- In a fuse cutout's lower terminal, an M8 bolt clamps two spring leaves on a lug. This part closes that clamp and gives the outgoing cable its seat. The leaves must stay clamped when the cable is taken off.
- Datum: the bolt's axis.
- Leaf: the part lies on its flat root, 22 mm high. The root's bend begins 8.5 mm ahead of the bolt, and the leaf has to flex freely from there.
- Cable: 35 mm², lug with an 8.4 mm hole, held on the same bolt by its own washer and nut.
- Above: the terminal's disc, 18 mm from the bolt.
- Current: 100 A.
- Outdoors for decades.
- Quantity: 20,000 a year.

If one nut held both leaves and cable, undoing the cable would loosen the leaves. I make this piece a nut in its own right: a plate tapped M8 right through, tightened first. The cable lug then goes on the bolt's free end with a separate nut.

The plate is 16 × 20 × 6 mm. Along the leaf it reaches 8 mm from the bolt and stops 0.5 mm before the bend, so it doesn't stiffen the spring. Across the leaf it covers 20 of the 22 mm. Its 16 mm width also takes a spanner while the bolt is tightened.

Current crosses some 16 × 20 − 50 = 270 mm² of face, less than 0.4 A/mm². The 6 mm thickness gives nearly five turns of thread.

This is just a length of flat bar with one hole, so sawing and tapping is enough. Brass C360 cuts cleanly and conducts well enough, and tin protects the joint faces.

CAD program (build123d, mm):

```python
"""Load pad."""

from build123d import *

LOAD_PAD = (16, 20, 6)  # the nut of the leaves' bolt, and the seat of the load's cable lug
LINK_THREAD = 6.35
UP, LOW = (Align.CENTER, Align.CENTER, Align.MIN), (Align.CENTER, Align.CENTER, Align.MAX)
RUN_OUT = 1.6  # pitches drilled past a thread
PITCH = {5: 0.8, 6: 1, 8: 1.25, 10: 1.5, 12: 1.75, LINK_THREAD: 0.907}


def drill(holes):
    """Each hole is (place, diameter, depth) or, if tapped, (place, diameter, depth, pitch); it runs down the place's -z."""
    for place, d, depth, *pitch in holes:
        with Locations(place):
            Cylinder(d / 2, depth, align=LOW, mode=Mode.SUBTRACT)
            if pitch:
                Cylinder((d - pitch[0]) / 2, depth + RUN_OUT * pitch[0], align=LOW, mode=Mode.SUBTRACT)


def tapped(place, d, depth):
    return place, d, depth, PITCH[d]


LOAD_PAD_HOLES = [tapped(Pos(0, 0, LOAD_PAD[2]), 8, LOAD_PAD[2] + 3)]

with BuildPart() as plate:
    Box(*LOAD_PAD, align=UP)
    drill(LOAD_PAD_HOLES)

result = plate.part
```
